Each hull of a small electric boat holds one battery pack, which must stay put in waves and above the bilge water. Design its support; four are made a year.

Datum: hull bottom, under the pack's middle; y aft, in mm.

- Pack: 58 wide, 145 long, 140 high, 1.9 kg. Its underside must be at least 50 above the hull's bottom.
- A webbing strap 25 wide and 1.5 thick goes round pack and support at y 0.
- A fuse holder, 24 × 56 and 26 high, is glued down behind the pack, centred at y 110 and 18 off the centreline, on the side towards the other hull.
- To remove the pack, it is lifted 36 and moved aft over the fuse.
- The support is bonded to the hull. The hull narrows forward, so ahead of y 0 the feet must stand within 17 of the centreline.
- Bilge water must drain past it. Sea air, no sun.

Nylon powder printing suits four trays a year: shelf, legs and fences come out as one PA12 piece without a mould.

The shelf's top is 64 mm above the bottom, 14 mm more than the brief asks. It is 65 mm wide and runs aft to y 142 to carry the fuse on either side. Two 3 mm ribs at ±15 mm hold it up. Their outer faces are at 16.5 mm, so they stand on the narrow floor forward. A cross wall under the pack's after end, where the hull is wider, braces them sideways.

Fences 10 mm high locate the pack with 0.5 mm of play all round. The pack's 36 mm lift clears them, and passes the fuse by 10 mm.

The strap runs in a 27 mm wide way, notched through the fences and 4 mm deep into the ribs under the shelf, so it cannot slip along. Round 42 mm openings lighten the ribs and let water through, and the cross wall has a limber hole at its foot.

CAD program (FreeCAD, mm):

```python
"""Battery tray. The pack stands between its fences, with a strap round pack and shelf; the fuse sits behind it."""

import FreeCAD as App
import Part
from FreeCAD import Vector

battery_size = (58, 145, 140)
tray_rise, tray_wall, tray_end, webbing = 64, 3, 142, (25, 1.5)
SIDES = {-1: "left", 1: "right"}


def block(x, y, z, corner=0):
    """A box between the limits x, y and z; one number stands for minus to plus that much."""
    spans = [v if isinstance(v, tuple) else (-v, v) for v in (x, y, z)]
    box = Part.makeBox(*(abs(v[1] - v[0]) for v in spans), Vector(*(min(v) for v in spans)))
    if corner:
        upright = [e for e in box.Edges if abs(e.Vertexes[0].Z - e.Vertexes[1].Z) > 0.01]
        box = box.makeFillet(corner, upright)
    return box


def boss(d, a, b):
    """A cylinder from point a to point b."""
    a, b = Vector(*a), Vector(*b)
    return Part.makeCylinder(d / 2, (b - a).Length, a, b - a)


t, rib_x = tray_wall, 15
wide, long, under, way = battery_size[0] / 2 + 0.5, battery_size[1] / 2 + 0.5, tray_rise - t, webbing[0] / 2 + 1

shelf = block(wide + t, (-long - t, tray_end), (under, tray_rise), 4 + t)
ribs = [block((x - t / 2, x + t / 2), (-long + t, tray_end), (0, under)) for x in (-rib_x, rib_x)]
cuts = [boss(42, (-wide, y, under / 2), (wide, y, under / 2)) for y in (-40, 40, 108)]
web = block(wide, (long - t, long), (0, under))
cuts.append(boss(20, (0, long - t, 0), (0, long, 0)))  # limber hole

fence = block(wide + t, long + t, (tray_rise, tray_rise + 10), 4 + t)
fence = fence.cut(block(wide, long, (tray_rise, tray_rise + 10), 4))

cuts.append(block(wide, way, (under - 4, under)))
for s in SIDES:
    cuts.append(block((s * battery_size[0] / 2, s * (wide + t)), way, (under, tray_rise + 10)))

tray = shelf.multiFuse(ribs + [web, fence]).removeSplitter()
for tool in cuts:
    tray = tray.cut(tool)

result = tray.removeSplitter()
Part.show(result)
```
